We need the beam that joins the two leg mounts inside the body of a small inspection robot. Take the middle of the beam as datum, y along it, z up.

- It is welded between two 6 mm aluminium bulkheads whose inner faces lie at y = ±120.
- A 35 mm shaft runs along the y axis through the whole length and rocks ±3°.
- Each leg puts up to 82 N m on its bulkhead, about x.
- On the -x side a board panel is held by four M4 screws at y = ±70, z = ±18. A computer with a foot 154 long and 60 high sits on the +x side with the same pattern.
- On top a light bracket takes two M4 screws at x = 0, y = ±5.
- Holes and fittings in the bulkheads leave room for x = ±35 and z = ±31.5.

The body is closed and dry. Fifty a year.

The beam has to be hollow for the shaft, flat on three sides for what it carries, and weldable. Square tube gives all that from a saw cut: 60 × 60 × 5 in 6063-T6, 240 long.

The 50 mm inside leaves 7.5 mm all round the shaft. Outside, 60 mm matches the computer's foot and keeps 1.5 mm from the limit in z.

Strength is not the issue. At the side holes the section modulus is about 17,800 mm³, so 82 N m gives 4.6 MPa, far below even weld-softened 6063.

A weld bead does not fit into the 1.5 mm above and below, where it would run into the bulkheads' holes. The tube is therefore welded only down its two x sides, which have 5 mm free, with 4 mm fillets over the full 60 mm. With a throat of 2.8 mm their section modulus is 2 × 2.8 × 60² / 6 = 3,360 mm³, so 82 N m gives 24 MPa, still less than half of what weld-softened 6063 yields at.

The wall is chosen for the threads. Five millimetres hold seven turns of M4, so the ten holes are tapped straight into the tube and need no nuts, which would be hard to reach once the bulkheads are welded on. They are drilled and tapped in a jig before welding.

CAD program (CadQuery, mm):

```python
"""Spine."""

import cadquery as cq

BODY_L = 256
BODY_T = 2
SPINE = 60
SPINE_WALL = 5
BULKHEAD_T = 6
SPINE_L = BODY_L - 2 * BODY_T - 2 * BULKHEAD_T
SPINE_SCREWS = (140, 36)
STAY_SCREWS = 10


def across(pitch, x=0, y=0):
    return [(x, y - pitch / 2), (x, y + pitch / 2)]


STAY_BOLTS = across(STAY_SCREWS)  # for the light bracket on top

side_holes = (
    cq.Workplane("YZ")
    .rect(*SPINE_SCREWS, forConstruction=True)
    .vertices()
    .circle(4 / 2)
    .extrude(SPINE, both=True)
)
stay_holes = (
    cq.Workplane("XY", origin=(0, 0, SPINE / 2))
    .pushPoints(STAY_BOLTS)
    .circle(4 / 2)
    .extrude(-SPINE_WALL)
)

spine = (
    cq.Workplane("XZ")
    .rect(SPINE, SPINE)
    .rect(SPINE - 2 * SPINE_WALL, SPINE - 2 * SPINE_WALL)
    .extrude(SPINE_L / 2, both=True)
    .cut(side_holes)
    .cut(stay_holes)
)

result = spine
```
